Please design the housing of a two-stage wheel gearbox, 400 a year, half of them mounted turned over on the cart's other side.

Datum: output axis, z outward from the face that bolts to a 5 mm frame plate by four M6 screws at (-6, ±46) and (38, ±30). The motor, 90 mm in diameter, sits on that face at (-64, 0), with a 26 mm spigot 6 mm long and four M5 threads on a 54 mm circle, 45° off the x axis. The countershaft is at (-38.95, 19.92).

Inner bearings are 28 x 8 mm (output) and 22 x 7 mm (countershaft), both ending at z = 11. Gears turn from z = 12.5 to 37.5: 53 mm in diameter on the countershaft, 73 mm on the output. A separate lid closes the case at z = 38 and carries the outer bearings. A frame tube passes 67 mm above the axis.

The wheel loads the inner output bearing with 640 N, three times that in shocks. The gears run in grease.

Seats for two bearings and the motor's spigot, on three related axes, decide the process. I mill the case from 6061-T6, and bore all seats and dowel holes in one set-up, so the gear centres depend on one clamping. At 400 a year a casting die would still leave that boring to do.

The floor is 11 mm thick. It holds both bearings, with a relief under their inner rings. The output seat is 0.3 mm deeper than its bearing, so the lid can't squeeze it. Seats are 0.01 mm over size, and the shafts slide in with their bearings on.

The gear rooms have radii of 29 and 39 mm, about 2.5 mm more than the gears. A third, of 38 mm round the motor axis, gives room for three motor screws from inside.

A 12 mm flange takes seven M5 threads and two 4 mm dowels for the lid. Outline and frame holes are alike above and below, so one part serves both sides. It reaches 53 mm up, clear of the tube.

The part in build123d (millimetres):

```python
"""Gear case. Its outline and mounting holes are alike above and below, so that it serves both sides of the cart."""

import math
from build123d import *

CLEAR = {3: 3.4, 4: 4.5, 5: 5.5, 6: 6.6, 8: 9}  # clearance holes
PITCH = {1.6: 0.35, 3: 0.5, 4: 0.7, 5: 0.8, 6: 1, 8: 1.25, 10: 1.5, 12: 1.75}
LEAD_IN = 0.4
SEAT_PLAY = 0.01
BEARINGS = {"608": (8, 22, 7), "6001": (12, 28, 8), "6203": (17, 40, 12)}
SEATS = {size: (outside + SEAT_PLAY, width) for size, (_, outside, width) in BEARINGS.items()}  # H7: the outer rings slide in
MOTOR_AT = (-64, 0)
FIRST_MODULE, FIRST_TEETH, SECOND_MODULE, SECOND_TEETH = 0.8, (15, 65), 1.25, (13, 57)  # 19:1
FIRST_A, SECOND_A = FIRST_MODULE * sum(FIRST_TEETH) / 2, SECOND_MODULE * sum(SECOND_TEETH) / 2
LAY_X = (FIRST_A**2 - SECOND_A**2 - MOTOR_AT[0] ** 2) / (-2 * MOTOR_AT[0])
LAY_AT = (LAY_X, math.sqrt(SECOND_A**2 - LAY_X**2))
CASE_L, CASE_FLOOR, CASE_FLANGE, CASE_FRONT, CASE_REAR, CASE_HALF, CASE_R = 38, 11, 12, -110, 46, 53, 9
CASE_LUG, CASE_LUG_D = (-109, 0), 16
CASE_ROOMS, ROOM_FILLET = [(MOTOR_AT, 38), (LAY_AT, 29), ((0, 0), 39)], 9
PILOT_D, MOTOR_PCD, RELIEF = 26, 54, 5
MOTOR_SCREWS = [(MOTOR_AT[0] + MOTOR_PCD / 2 * math.cos(math.radians(a)), MOTOR_PCD / 2 * math.sin(math.radians(a))) for a in (135, 225, 315)]
COVER_SCREWS = [(x, s * y) for x, y in ((-101, 44), (-62, 46), (37, 44)) for s in (1, -1)] + [CASE_LUG]
MOUNT_SCREWS = [(x, s * y) for x, y in ((-6, 46), (38, 30)) for s in (1, -1)]
DOWELS = [(-86, -44), (18, 45)]
DOWEL_D = 4
DOWEL_HOLE = 8
DOWEL_PRESS = 0.02
MOUNT_THREAD = 13
END_FLOAT = 0.3
BELL_D = 90
CUT = Mode.SUBTRACT
ON_BASE = (Align.CENTER, Align.CENTER, Align.MIN)


def rod(d, z0, z1, at=(0, 0), mode=Mode.ADD):
    with Locations((*at, z0)):
        Cylinder(d / 2, z1 - z0, align=ON_BASE, mode=mode)


def seat(origin, z, x=None):
    """The place at origin whose z axis, and x axis if given, point as named."""
    return Location(Plane(origin, x_dir=x, z_dir=z))


def bore(d, origin, way, length, mode=CUT):
    with Locations(seat(origin, way)):
        Cylinder(d / 2, length, align=ON_BASE, mode=mode)


def drilled(d, origin, way, depth):
    """A blind hole that ends in the drill's point."""
    bore(d, origin, way, depth)
    with Locations(seat(Vector(origin) + Vector(way) * depth, way)):
        Cone(d / 2, 0, 0.18 * d, align=ON_BASE, mode=CUT)


def tapped(d, origin, way, depth):
    drilled(d - PITCH[d], origin, way, depth + 3 * PITCH[d])
    bore(d, origin, way, depth)


def outline(corners, plane=Plane.XY):
    """A sketch through corners (x, y) or (x, y, radius)."""
    with BuildSketch(plane) as sketch:
        Polygon(*[c[:2] for c in corners], align=None)
        for x, y, r in (c for c in corners if len(c) > 2 and c[2]):
            fillet(sketch.vertices().sort_by_distance((x, y, 0))[0], r)
    return sketch.sketch


def rounded(w, h, r, plane=Plane.XY, at=(0, 0)):
    with BuildSketch(plane) as sketch:
        with Locations(at):
            RectangleRounded(w, h, r)
    return sketch.sketch


def with_lug(plan):
    """An outline of the case with the boss of its front screw, blended in."""
    with BuildSketch() as sketch:
        add(plan)
        with Locations(CASE_LUG):
            Circle(CASE_LUG_D / 2)
        fillet([v for v in sketch.vertices() if abs(math.dist((v.X, v.Y), CASE_LUG) - CASE_LUG_D / 2) < 0.01 and abs(v.Y) > 1], ROOM_FILLET)
    return sketch.sketch


def case_flange(z):
    return Pos(0, 0, z) * with_lug(rounded(CASE_REAR - CASE_FRONT, 2 * CASE_HALF, CASE_R, at=((CASE_REAR + CASE_FRONT) / 2, 0)))


def case_waist():
    """Round like the motor in front, square at the axle."""
    r, knee = BELL_D / 2, (-52, CASE_HALF)
    reach = Vector(knee) - Vector(MOTOR_AT)
    turn = math.atan2(reach.Y, reach.X) + math.acos(r / reach.length)
    touch = (MOTOR_AT[0] + r * math.cos(turn), r * math.sin(turn))
    with BuildSketch() as waist:
        add(outline([touch, (touch[0], -touch[1]), (knee[0], -knee[1], 20), (CASE_REAR, -CASE_HALF, CASE_R), (CASE_REAR, CASE_HALF, CASE_R), (*knee, 20)]))
        with Locations(MOTOR_AT):
            Circle(r)
    return waist.sketch


def case_room(z):
    with BuildSketch(Plane.XY.offset(z)) as room:
        for at, r in CASE_ROOMS:
            with Locations(at):
                Circle(r)
        on_two = lambda v: sum(abs(math.dist((v.X, v.Y), at) - r) < 0.01 for at, r in CASE_ROOMS) > 1
        fillet([v for v in room.vertices() if on_two(v)], ROOM_FILLET)
    return room.sketch


def bearing_seat(size, at, mouth, way, sunk=0.0):
    """A blind seat with a lead-in, and a relief under the inner ring."""
    d, width = SEATS[size]
    bore(d, (*at, mouth), (0, 0, way), width + sunk)
    bore(d - RELIEF, (*at, mouth), (0, 0, way), width + sunk + 1)
    lead_in(d, at, mouth, way)


def lead_in(d, at, mouth, way):
    with Locations(seat((*at, mouth), (0, 0, way))):
        Cone(d / 2 + LEAD_IN, d / 2, LEAD_IN, align=ON_BASE, mode=CUT)


with BuildPart() as case:
    extrude(with_lug(case_waist()), CASE_L - CASE_FLANGE, dir=(0, 0, 1))
    extrude(case_flange(CASE_L - CASE_FLANGE), CASE_FLANGE, dir=(0, 0, 1))
    extrude(case_room(CASE_FLOOR), CASE_L, dir=(0, 0, 1), mode=CUT)
    rod(PILOT_D, 0, CASE_FLOOR, MOTOR_AT, CUT)
    lead_in(PILOT_D, MOTOR_AT, 0, 1)
    bearing_seat("608", LAY_AT, CASE_FLOOR, -1)
    bearing_seat("6001", (0, 0), CASE_FLOOR, -1, END_FLOAT)
    for at in MOTOR_SCREWS:
        rod(CLEAR[5], 0, CASE_FLOOR, at, CUT)
    for at in COVER_SCREWS:
        tapped(5, (*at, CASE_L), (0, 0, -1), CASE_FLANGE)
    for at in MOUNT_SCREWS:
        tapped(6, (*at, 0), (0, 0, 1), MOUNT_THREAD)
    for at in DOWELS:
        drilled(DOWEL_D - DOWEL_PRESS, (*at, CASE_L), (0, 0, -1), DOWEL_HOLE)

result = case.part
```
